Below its deck, each end of a transporter's wheeled pod needs a guard that keeps feet away from the wheels and lets a laser scanner look out.

Take heights from the floor and lengths from the pod's middle. The deck is 720.5 mm wide, ends at 1,180 mm and has 45° corners, 137 mm each way. Its edge has M8 threads at a height of 675.7 mm: three across the end, at 0 and ±175 mm; one in each corner face; and one on each side at 560 mm. The hood above starts at 690 mm, and flat side guards end at 464 mm. The floor is slightly uneven, so at least 30 mm must stay free below. The scanner needs an opening of 295 × 185 mm, centred 520 mm up, with a frame outside it on four M4 screws at 307 × 197 mm. Sixteen a year.

One sheet wraps the whole end, so there are no joints at the corners where knocks land. It is laser-cut from S235, 4.76 mm thick, and bent four times by 45° with a 6 mm inside radius, to lie against the deck's edge.

It reaches from 35 to 688 mm in height, which leaves 2 mm under the hood. Along the sides it ends at 466 mm, 2 mm from the side guards. Seven 9 mm holes along the top take the M8 screws.

The sheet is screwed on along its upper edge only, so its thickness and folds have to keep the lower edge stiff. Only its two ends are backed lower down, by bars under the deck. The same thickness has room for more than six turns of M4 thread, so the window frame's screws need no nuts behind. The opening has 5 mm corner radii.

The price is weight: about 47 kg, so two people take it off.

CAD program (CadQuery, mm):

```python
"""End skirt."""

from math import sqrt
import cadquery as cq

BOTH = (-1, 1)
T5 = 4.76
T25 = 25.4
CLEAR = {4: 4.5, 6: 6.6, 8: 9, 10: 11, 12: 13.5, 16: 17.5, 24: 25}
POD_W, POD_L, POD_BEVEL = 730, 2370, 140
SKIRT_Z = 35
CREASE_Z = 690
SEAM = 2
SKIRT_SEAM_Y = 465
SKIRT_BEND_R = 6
WINDOW_W = 295
WINDOW_H = 185
WINDOW_Z = 520
WINDOW_RIM = 12
WINDOW_SCREWS = (WINDOW_W + WINDOW_RIM, WINDOW_H + WINDOW_RIM)
DECK_Z = 663
SKIRT_SCREW_Z = DECK_Z + T25 / 2
SKIRT_SCREW_XS, SKIRT_SCREW_YS = (-175, 0, 175), (380, 560)


def octagon(w, length, bevel, inset, radius):
    return (
        cq.Workplane("XY", origin=(0, 0, SKIRT_Z))
        .rect(w - 2 * inset, length - 2 * inset)
        .extrude(CREASE_Z - SEAM - SKIRT_Z)
        .edges("|Z")
        .chamfer(bevel - inset * (2 - sqrt(2)))
        .edges("|Z")
        .fillet(radius)
    )


def nose_screws():
    """Where an end skirt is screwed to the deck's end and bevels."""
    bevels = [
        ((s * (POD_W - POD_BEVEL) / 2, (POD_BEVEL - POD_L) / 2, SKIRT_SCREW_Z), (s, -1, 0))
        for s in BOTH
    ]
    return [((x, -POD_L / 2, SKIRT_SCREW_Z), (0, -1, 0)) for x in SKIRT_SCREW_XS] + bevels


skirt = octagon(POD_W, POD_L, POD_BEVEL, 0, SKIRT_BEND_R + T5).cut(
    octagon(POD_W, POD_L, POD_BEVEL, T5, SKIRT_BEND_R)
)
skirt = skirt.cut(
    cq.Workplane("XY")
    .box(2 * POD_W, POD_L, 2 * CREASE_Z, centered=(True, False, True))
    .translate((0, -(SKIRT_SEAM_Y + SEAM / 2), 0))
)

nose = cq.Workplane("XZ", origin=(0, -POD_L / 2, WINDOW_Z))
window = nose.rect(WINDOW_W, WINDOW_H).extrude(-T5).edges("|Y").fillet(5)
window_screws = nose.rect(*WINDOW_SCREWS, forConstruction=True).vertices().circle(2).extrude(-T5)
skirt = skirt.cut(window).cut(window_screws)

side_screws = [((s * POD_W / 2, -SKIRT_SCREW_YS[1], SKIRT_SCREW_Z), (s, 0, 0)) for s in BOTH]
for place, out in nose_screws() + side_screws:
    plane = cq.Plane(origin=place, xDir=(0, 0, 1), normal=out)
    skirt = skirt.cut(cq.Workplane(plane).circle(CLEAR[8] / 2).extrude(-T5))

result = skirt
```
